On the front of a drone's cargo box is an opening 276 mm square. Your piece is the inner skin of its door, 60 a year. Take the opening's centre and the frame's front face as datum.

A folded rail, 269 mm long, crosses the door 58 mm below the centre and carries hinge and bolt in front. Its two brims meet your piece 10.4 mm behind the datum face. They have 3.2 mm holes at x = ±40 and ±120, 6 and 110 mm below the centre.

The hinge's pin is upright, 137.25 mm left of the centre and 3 mm in front of the frame. The door swings outward. When it is shut, two soft pads press on its inner face with a few newtons, at the top corners, from 126 mm above the centre upward.

A 5 kg parcel may lean on the inside. The door lives outdoors and is handled with bare hands.

The skin must be light, yet keep its shape above and below the rail. So I make a shallow pan of 0.6 mm 5052, laser-cut, with a rim bent up on all four sides.

The rim points outward, which leaves a flat inner face for parcels and pads. It is 10.5 mm deep and ends 0.5 mm behind the frame's front.

The pan is 273 mm square, 1.5 mm clear of the opening all round. As the door swings, its inner free corner runs √(273.75² + 14²) = 274.1 mm from the pin and passes the jamb by 1.1 mm. Between the rims, 271.8 mm remain for the 269 mm rail.

Eight 3.2 mm holes match the brims. Riveted there, pan and rail close into a tube that resists twisting. The rims stop short of the corners, so the four bends don't meet.

The flat blank's edges and corners are deburred on both sides before bending, for bare hands, and the pan is powder-coated.

The model, in CadQuery:

```python
"""Door panel. The origin is at the opening's centre, on the pan's inner face, 11 mm behind the frame's front; y points up, z outward."""

import cadquery as cq

RIVET_HOLE = 3.2
BOX_W = 332
BOX_H = 318
SKIN = 0.8
BEND_R = 1
JAMB = 28
SILL = 12
HEADER = 30
TRAY_SKIN = 0.6
LOCK_Z = -67
OPEN_W = BOX_W - 2 * JAMB
DOOR_GAP = 1.5
DOOR_RIM = 10.5
DOOR_RAIL = 88
DOOR_RIVETS = [(x, s * (DOOR_RAIL / 2 + 8)) for x in (-120, -40, 40, 120) for s in (-1, 1)]
DOOR_W, DOOR_Z = OPEN_W - 2 * DOOR_GAP, (SILL - BOX_H / 2 + DOOR_GAP, BOX_H / 2 - HEADER - DOOR_GAP)
DOOR_H = DOOR_Z[1] - DOOR_Z[0]
DOOR_MID = sum(DOOR_Z) / 2


def channel(width, height, thickness, plane, radius=BEND_R):
    """The section of a bent channel whose back lies on the plane's x axis."""
    w, r = width / 2, radius + thickness
    return (
        cq.Workplane(plane)
        .moveTo(-w, height)
        .lineTo(-w, r)
        .tangentArcPoint((r - w, 0), relative=False)
        .lineTo(w - r, 0)
        .tangentArcPoint((w, r), relative=False)
        .lineTo(w, height)
        .lineTo(w - thickness, height)
        .lineTo(w - thickness, r)
        .tangentArcPoint((w - r, thickness), relative=False)
        .lineTo(r - w, thickness)
        .tangentArcPoint((thickness - w, r), relative=False)
        .lineTo(thickness - w, height)
        .close()
    )


CORNER_GAP = BEND_R + SKIN + 0.7

width = DOOR_W
height = DOOR_H
flange = DOOR_RIM
thickness = TRAY_SKIN

w, h = width / 2, height / 2
holes = (
    cq.Workplane("XY")
    .pushPoints([(x, z + LOCK_Z - DOOR_MID) for x, z in DOOR_RIVETS])
    .circle(RIVET_HOLE / 2)
    .extrude(thickness)
)
part = (
    channel(width, flange, thickness, "XZ")
    .extrude(h - CORNER_GAP, both=True)
    .union(channel(height, flange, thickness, "YZ").extrude(w - CORNER_GAP, both=True))
    .cut(holes)
)

result = part
```
